In front of a ball launcher's wheels, this piece carries the deflector that aims the ball, with its two servos, and shields it at the sides. On the ball's axis, x forward from the wheels' centre and z up, it is held by three 8 mm spacer tubes that end at x -21, at y 0, z 40.5 and y ±14, z 57, each with an M4 screw from behind; the deflector turns on a vertical axis at x 55 in a bronze bush 12 mm in diameter and length from z 38, and sweeps y ±34 and z -22 to 37, as far as x 94, with a small boss up to z 44 near x 37. One servo's lugs sit at z 63, with screws at x 30 and 65, the other servo's bracket is screwed down at x 91 and 103, y -11, and a 6 mm push pin slides vertically at x 76; the ball strikes with about 35 N near x 57, and 3,000 are needed a year. A cover 45 mm wide with 2 mm walls, and 54 mm wide at its foot from x 56 forward, goes over the servos; two 2.2 mm screws from below hold it at x 104, y ±23.2, and two tongues 6 mm high at x -10, y ±21.5. Under it a circuit board lies at z 51, with 2.2 mm screws at x 5, y ±13.5, and the cables come in from behind above z 60, within y ±8.5. Behind x 50 the wheels' guards leave about 25 mm free on each side of the middle, at the deck's height.

One ABS moulding holds the deflector's bush, the push pin's guide and both servos, so their distances are set in one piece. A 2.5 mm deck with its top at z 47 carries the servos above and the deflector below. The side walls are 85 mm apart outside at the front and narrow toward the rear; where the deflector swings out to 34 mm they leave about 37 mm on each side. The front is open under a short fascia for the ball.

A strike of 35 N acts about 78 mm in front of the spacers, whose rows are 16.5 mm apart: 35 x 78 / 16.5 = 165 N of pull. The three 12 mm bosses therefore take brass M4 inserts, and a bulkhead and two long ribs carry the load into the deck.

The bush is pressed into an 11.9 mm seat, tied to the ribs by a cross rib. The push pin gets a guide 27 mm long with 0.2 mm of play. Both are drilled after moulding, because drafted holes would let them tilt.

The model, in CadQuery:

```python
"""Hood."""

import math
import cadquery as cq

DRAFT, SHUT_OFF = 1, 3  # an edge along which a mould's halves shut on each other leans 3 degrees
INSIDE_R, ROOT_R = 1.25, 0.6  # inside corners: between walls and round large bosses, and at the roots of the long ribs
PILOT = {2.2: 1.7, 2.9: 2.3, 3.5: 2.8}  # cored holes for thread-forming screws
CLEAR = {2: 2.4, 2.2: 2.4, 2.5: 2.9, 2.9: 3.2, 3: 3.4, 3.5: 3.9, 4: 4.5, 5: 5.5, 6: 6.6, 8: 9}
PANEL_X = -64
PANEL_T = 5
SPACER_D = 8
SPACER_L = 38
SPACERS = [(0, 40.5), (14, 57), (-14, 57)]
SPACER_BOSS = 12
SPACER_SOCKET = 2.5
HEAT_INSERT = (5, 8)
HOOD_FRONT, HOOD_KINK, HOOD_REAR, HOOD_HALF, HOOD_REAR_HALF = 114, 88, 55, 42.5, 31
DECK_Z, HOOD_WALL, FASCIA_Z, HOOD_CHIN, HOOD_BOTTOM, HOOD_HEEL = 47, 2.5, 27, (101, -6.5), -32.5, (66, -21)
REAR_GAP, REAR_JAMB, FRONT_BEVEL = 27.5, 4, 0.2  # inner edges of the rear and the front opening, at their tops; both lean
DECK_REAR, DECK_HALF, BULKHEAD_T, BULKHEAD_TOP, BULKHEAD_LOW, NOTCH_Z = -10, 22.5, 3.5, 69, 29, 60
CAP_TOP = 108
CAP_HALF = 22.5
CAP_WALL = 2
CAP_SCREWS, CAP_TONGUE_H = [(104, y) for y in (-23.2, 23.2)], 6  # two screws in front, two tongues behind
HEAD_BOARD_AT = (14, 0, 51)
HEAD_BOARD_HOLES = [(-9, -13.5), (-9, 13.5)]
SWING_X = 55
SWING_BUSH = (10, 12, 12)
SWING_BUSH_Z = 38
SWING_BOSS = 17
PIN_X = 76
PIN_D = 6
PIN_PLAY = 0.2
GUIDE_Z = (31, 58)
SERVO_LUG_Z = -8
SERVO_LUG_T = 2
SERVO_HOLES = (-10, 25)
SWING_SERVO_Z = 57
BRACKET_SCREWS = [(91, -11), (103, -11)]


def tan(degrees):
    return math.tan(math.radians(degrees))


def both_sides(points):
    """Half an outline, with its mirror image across the x axis."""
    return [*points, *[(x, -y) for x, y in points[::-1]]]


def panel(x0, x1, y0, y1):
    return [(x0, y0), (x1, y0), (x1, y1), (x0, y1)]


def loft(points0, z0, points1, z1):
    """A solid with flat sides between two level outlines."""
    return (
        cq.Workplane(origin=(0, 0, z0)).polyline(points0).close()
        .workplane(offset=z1 - z0).polyline(points1).close()
        .loft(ruled=True)
    )


def turn(profile, at=(0, 0)):
    """Revolves (r, z) corners about an upright axis."""
    return cq.Workplane("XZ", origin=(*at, 0)).polyline(profile).close().revolve()


def post(at, d, z0, z1, draft=DRAFT):
    """A round boss that is d across at z0 and narrows toward z1."""
    return turn([(0, z0), (d / 2, z0), (d / 2 - abs(z1 - z0) * tan(draft), z1), (0, z1)], at)


def bores(points, d, z0, z1):
    return cq.Workplane(origin=(0, 0, z0)).pushPoints(points).circle(d / 2).extrude(z1 - z0)


def block(x0, x1, y0, y1, z0, z1, draft=0):
    """A block that has these sizes at z0 and narrows toward z1."""
    less = abs(z1 - z0) * tan(draft)
    return loft(panel(x0, x1, y0, y1), z0, panel(x0 + less, x1 - less, y0 + less, y1 - less), z1)


def across(points, half):
    """An (x, z) outline, run out to both sides."""
    return cq.Workplane("XZ").polyline(points).close().extrude(half, both=True)


SPACER_END = PANEL_X + PANEL_T + SPACER_L
HOOD_DRAFT = 0.6
CAP_SCREW_Z = DECK_Z - HOOD_WALL + 0.6
SWING_SERVO_POSTS = [(SWING_X - x, 0) for x in SERVO_HOLES]
SWING_BUSH_TOP = SWING_BUSH_Z + SWING_BUSH[2]
DECK_UNDER = DECK_Z - HOOD_WALL


def hood_flare(z):
    return (DECK_Z - z) * tan(HOOD_DRAFT)


def rear_jamb(z):
    """The inner edge of the hood's rear opening, as (x, y)."""
    return HOOD_REAR - hood_flare(z), REAR_GAP + (DECK_UNDER - z) * tan(SHUT_OFF)


def front_jamb(z):
    """The same of the opening under the fascia."""
    return HOOD_FRONT + hood_flare(z), HOOD_HALF - HOOD_WALL + hood_flare(FASCIA_Z) + FRONT_BEVEL + (FASCIA_Z - z) * tan(SHUT_OFF)


def hood_side(inset, rear, z):
    """A side wall's outer face, or with an inset its inner one, as (x, y) at the front, the kink and the rear."""
    slope, less = (HOOD_HALF - HOOD_REAR_HALF) / (HOOD_KINK - HOOD_REAR), inset - hood_flare(z)
    kink, half, x = HOOD_KINK + less * (math.hypot(1, slope) - 1) / slope, HOOD_HALF - less, rear - hood_flare(z)
    return [(HOOD_FRONT - less, half), (kink, half), (x, half - (kink - x) * slope)]


def rear_opening(z):
    """Its sides run from the walls' inner faces through the jambs."""
    (x0, y0), (x, y) = hood_side(HOOD_WALL, HOOD_REAR + REAR_JAMB, z)[2], rear_jamb(z)
    return both_sides([(x0, y0), (2 * x - x0, 2 * y - y0)])


def hood_hem(reach):
    """The side walls' lower edge as (x, z): chin, bottom and heel, carried on level to the front and the rear."""
    (chin_x, chin_z), (heel_x, heel_z) = HOOD_CHIN, HOOD_HEEL
    return [(HOOD_FRONT + reach, chin_z), (front_jamb(chin_z)[0], chin_z), (chin_x, HOOD_BOTTOM), (heel_x, HOOD_BOTTOM), (rear_jamb(heel_z)[0], heel_z), (HOOD_REAR - reach, heel_z),
            (HOOD_REAR - reach, HOOD_BOTTOM - reach), (HOOD_FRONT + reach, HOOD_BOTTOM - reach)]


def front_opening(z):
    """Its sides bevel the walls' inner edges."""
    (x, y), side = front_jamb(z), 2 * HOOD_WALL
    return both_sides([(x + 0.5, y + 0.5), (x - side, y - side)])


def spacer_seat(y, z):
    """In each boss the spacer tube's socket, and behind it the hole for the insert."""
    r, hole, deep = SPACER_D / 2 + 0.05, HEAT_INSERT[0] / 2, HEAT_INSERT[1] + 3.5
    profile = [(0, -deep), (hole, -deep), (hole, 0), (r, 0), (r, SPACER_SOCKET - 0.5), (r + 0.5, SPACER_SOCKET), (0, SPACER_SOCKET)]
    return cq.Workplane(cq.Plane((SPACER_END, y, z), (0, 0, 1), (0, -1, 0))).polyline(profile).close().revolve()


def tongue_notch(side):
    """The cover's two tongues go under the bulkhead here."""
    y0, y1 = sorted((side * (CAP_HALF - CAP_WALL - 0.3), side * (DECK_HALF + 1)))
    return block(DECK_REAR, DECK_REAR + BULKHEAD_T + 0.1, y0, y1, DECK_Z, DECK_Z + CAP_TONGUE_H + 0.15)


under, far, low, rib_y = DECK_UNDER, HOOD_HALF + 5, HOOD_BOTTOM - 1, CAP_HALF - CAP_WALL - ROOT_R - 1.1
room = (
    cq.Workplane(origin=(0, 0, low))
    .polyline(both_sides(hood_side(HOOD_WALL, HOOD_REAR + REAR_JAMB, low))).close()
    .extrude(under - low, taper=HOOD_DRAFT)
    .edges().filter(lambda e: e.Center().z > low + 1 and e.Center().x > HOOD_REAR + 2 * REAR_JAMB)
    .fillet(INSIDE_R)
)
half = HOOD_HALF - HOOD_WALL + hood_flare(low)
hood = (
    cq.Workplane(origin=(0, 0, HOOD_BOTTOM))
    .polyline(both_sides(hood_side(0, HOOD_REAR, HOOD_BOTTOM))).close()
    .extrude(DECK_Z - HOOD_BOTTOM, taper=HOOD_DRAFT)
    .cut(room)
    .cut(loft(rear_opening(low), low, rear_opening(under), under))
    .cut(block(HOOD_KINK + 5, HOOD_FRONT + 5, -half, half, low, FASCIA_Z, HOOD_DRAFT))
    .cut(loft(front_opening(low), low, front_opening(FASCIA_Z), FASCIA_Z))
    .cut(across(hood_hem(5), far))
)

# the deck behind the side walls
deck = both_sides([(HOOD_REAR + 3, REAR_GAP), (HOOD_REAR - 1, REAR_GAP), (HOOD_REAR - 6, DECK_HALF), (DECK_REAR, DECK_HALF)])
hood = hood.union(cq.Workplane(origin=(0, 0, under)).polyline(deck).close().extrude(HOOD_WALL))

front = DECK_REAR + BULKHEAD_T
for z0, z1, (half0, half1) in ((DECK_Z, BULKHEAD_TOP, (DECK_HALF, DECK_HALF - 0.5)), (under, BULKHEAD_LOW, (18, 5))):
    hood = hood.union(loft(panel(DECK_REAR, front, -half0, half0), z0,
                           panel(DECK_REAR, front - abs(z1 - z0) * tan(HOOD_DRAFT), -half1, half1), z1))
for side in (-1, 1):  # ribs that carry the deck and locate the cover
    rib = block(front - 1, HOOD_REAR + 2, side * rib_y - 1.1, side * rib_y + 1.1, DECK_Z, BULKHEAD_TOP - 3, HOOD_DRAFT).cut(
        across([(front, BULKHEAD_TOP - 4), (HOOD_REAR + 3, DECK_Z + 7), (HOOD_REAR + 3, CAP_TOP), (front - 2, CAP_TOP), (front - 2, BULKHEAD_TOP - 4)], far))
    hood = hood.union(rib)
    hood = hood.union(loft(panel(front - 1, front + 22, side * 9 - 1, side * 9 + 1), under,
                           panel(front - 1, front + 1, side * 9 - 0.8, side * 9 + 0.8), under - 8))

notch = (
    cq.Workplane("YZ", origin=(DECK_REAR, 0, 0))
    .polyline([(-9.5, BULKHEAD_TOP + 1), (-8.5, NOTCH_Z), (8.5, NOTCH_Z), (9.5, BULKHEAD_TOP + 1)]).close()
    .extrude(BULKHEAD_T)
    .edges("|X").edges("<Z").fillet(2)
)
hood = hood.cut(notch)  # cable notch

for y, z in SPACERS:
    hood = hood.union(
        cq.Workplane("ZY", origin=(DECK_REAR, y, z)).circle(SPACER_BOSS / 2)
        .extrude(DECK_REAR - SPACER_END + SPACER_SOCKET, taper=HOOD_DRAFT))
for y, z in SPACERS:
    hood = hood.cut(spacer_seat(y, z))
for side in (-1, 1):
    hood = hood.cut(tongue_notch(side))

for at, top in [*[(p, SWING_SERVO_Z - SERVO_LUG_Z - SERVO_LUG_T) for p in SWING_SERVO_POSTS], *[((HEAD_BOARD_AT[0] + x, y), HEAD_BOARD_AT[2]) for x, y in HEAD_BOARD_HOLES]]:
    hood = hood.union(post(at, 5.4, DECK_Z, top, HOOD_DRAFT)).cut(bores([at], PILOT[2.2], top, top - 5.4))
for z0, z1 in ((DECK_Z, GUIDE_Z[1]), (under, GUIDE_Z[0])):
    hood = hood.union(post((PIN_X, 0), PIN_D + 4.6, z0, z1, HOOD_DRAFT))
hood = (
    hood.cut(bores([(PIN_X, 0)], PIN_D + PIN_PLAY, *GUIDE_Z))
    .union(post((SWING_X, 0), SWING_BOSS, DECK_Z, SWING_BUSH_TOP))
    .union(post((SWING_X, 0), SWING_BOSS, under, SWING_BUSH_Z))
)


def boss_root(edge):
    """A full circle round a large boss, on the deck or under it."""
    return (edge.geomType() == "CIRCLE" and edge.IsClosed() and edge.radius() > PIN_D / 2 + 1
            and min(abs(edge.Center().z - z) for z in (under, DECK_Z)) < 0.01)


def rib_root(edge):
    """A long straight edge on the deck, along the ribs or between them along the bulkhead."""
    center = edge.Center()
    return (edge.geomType() == "LINE" and edge.Length() > 30 and abs(center.z - DECK_Z) < 0.01
            and abs(center.y) < rib_y + 1.2 and front - 1 < center.x < SWING_X)


hood = hood.edges().filter(boss_root).fillet(INSIDE_R)
hood = hood.union(block(SWING_X - 1.1, SWING_X + 1.1, -rib_y, rib_y, DECK_Z, SWING_BUSH_TOP, DRAFT))  # ties the bearing to the long ribs
hood = hood.edges().filter(rib_root).fillet(ROOT_R)

seat_r = SWING_BUSH[1] / 2 - 0.05
hood = (
    hood.cut(turn([(0, SWING_BUSH_Z), (seat_r + 0.6, SWING_BUSH_Z), (seat_r, SWING_BUSH_Z + 0.6), (seat_r, SWING_BUSH_TOP), (0, SWING_BUSH_TOP)], (SWING_X, 0)))
    .cut(bores(CAP_SCREWS, CLEAR[2.2], under, DECK_Z))
    .cut(bores(CAP_SCREWS, 4.6, under, CAP_SCREW_Z))
    .cut(bores(BRACKET_SCREWS, CLEAR[3], under, DECK_Z))
)

result = hood
```
